Four M8 bolts hold a 9.3 kg camera housing from below, through a thin aluminium floor. This part takes their load to the housing's two welded end frames.

Datum: the housing's centre, on the floor's upper face. The bolts are at x ±50, y ±50, with 16 mm seal rings under their nuts. The frames' inner faces stand at y −106 and 104 and rise 18 mm. A backup supply board, 80 × 135 mm, lies 10 mm above the floor, centred at y −21. It needs four fixing points on a rectangle of 72 (x) by 127 (y).

A 5 g shock puts 460 N on the housing, in any direction, 130 mm above the floor. It sits in a dry, sealed room and will be welded in. 100 a year.

The shock makes 460 N × 0.13 m = 60 N m. Frames 210 mm apart answer with 285 N each, so the section at the bolts, 55 mm in, bends with 16 N m. A flat 3 mm strip would see about 90 MPa there, roughly the yield of 5052 softened by welding. Folding up both edges to 16 mm brings it under 40 MPa and still stays below the frames' 18 mm.

That is for a shock along y. One along x is harsher: it lifts one side of the channel and presses the other down. Over bolts 100 mm apart, 60 N m make 600 N a side, or 300 N a bolt. Each half of the channel then bends with 300 N × 0.055 m = 16.5 N m, which makes about 80 MPa without the floor's help. That bending is the same all the way from the bolt at y −50 to the one at y 50. Softened 5052 would bear it with little to spare, so no weld to the floor may lie in that stretch: each must run from a frame toward the bolts and end 25 mm short of them. From there inward H32 sheet keeps at least 130 MPa.

So it is a laser-cut and folded channel, 136 mm wide and 209.8 long, which leaves 0.1 mm at each frame for the weld. The width keeps the seal rings off the bends: they end at 58 mm, and the bends begin at 61.

Openings 56 mm wide save about 70 g and leave a 28 mm rung between each pair of bolts. Four 4.2 mm holes take clinched standoffs for the board.

The model, in CadQuery:

```python
"""Doubler."""

import cadquery as cq

CLEAR = {2.5: 2.7, 3: 3.4, 4: 4.5, 5: 5.5, 6: 6.6, 8: 9, 12: 13}  # clearance holes
STANDOFF_D = {3: 4.2, 4: 7.1}
DEPTH = 232
REAR_T = 3
FRONT_T = 5
GASKET_GAP = 2
FRAME_T = 5
WELD_GAP = 0.1
DOUBLER_W, DOUBLER_H, DOUBLER_T, DOUBLER_BEND_R = 136, 16, 3, 4  # a channel whose ends are welded to both frames
DOUBLER_WINDOW, DOUBLER_R = (56, 72), 10  # they leave a rung between each pair of bolts
REAR_Y, FRONT_Y = -DEPTH / 2, DEPTH / 2
SHELL_Y0, SHELL_Y1 = REAR_Y + REAR_T + GASKET_GAP, FRONT_Y - FRONT_T - GASKET_GAP
DOUBLER_Y0, DOUBLER_Y1 = SHELL_Y0 + FRAME_T + WELD_GAP, SHELL_Y1 - FRAME_T - WELD_GAP
BACKUP_PITCH = (72, 127)
BACKUP_Y = -21
ISOLATOR_PITCH = 100  # four M8 on a square


def trough(width, bottom, radius):
    """A bar along the doubler, from bottom up to its top, with its lower edges rounded."""
    return (
        cq.Workplane("XY", origin=(0, DOUBLER_Y0, bottom))
        .box(width, DOUBLER_Y1 - DOUBLER_Y0, DOUBLER_H - bottom, centered=(True, False, False))
        .edges("|Y and <Z")
        .fillet(radius)
    )


doubler = trough(DOUBLER_W, 0, DOUBLER_BEND_R + DOUBLER_T).cut(
    trough(DOUBLER_W - 2 * DOUBLER_T, DOUBLER_T, DOUBLER_BEND_R)
)

windows = (
    cq.Workplane("XY")
    .rarray(1, ISOLATOR_PITCH, 1, 3)
    .rect(*DOUBLER_WINDOW)
    .extrude(DOUBLER_T)
    .edges("|Z")
    .fillet(DOUBLER_R)
)
isolators = (
    cq.Workplane("XY")
    .rarray(ISOLATOR_PITCH, ISOLATOR_PITCH, 2, 2)
    .circle(CLEAR[8] / 2)
    .extrude(DOUBLER_T)
)
backup_posts = (
    cq.Workplane("XY", origin=(0, BACKUP_Y, 0))
    .rarray(*BACKUP_PITCH, 2, 2)
    .circle(STANDOFF_D[3] / 2)
    .extrude(DOUBLER_T)
)

result = doubler.cut(windows).cut(isolators).cut(backup_posts)
```
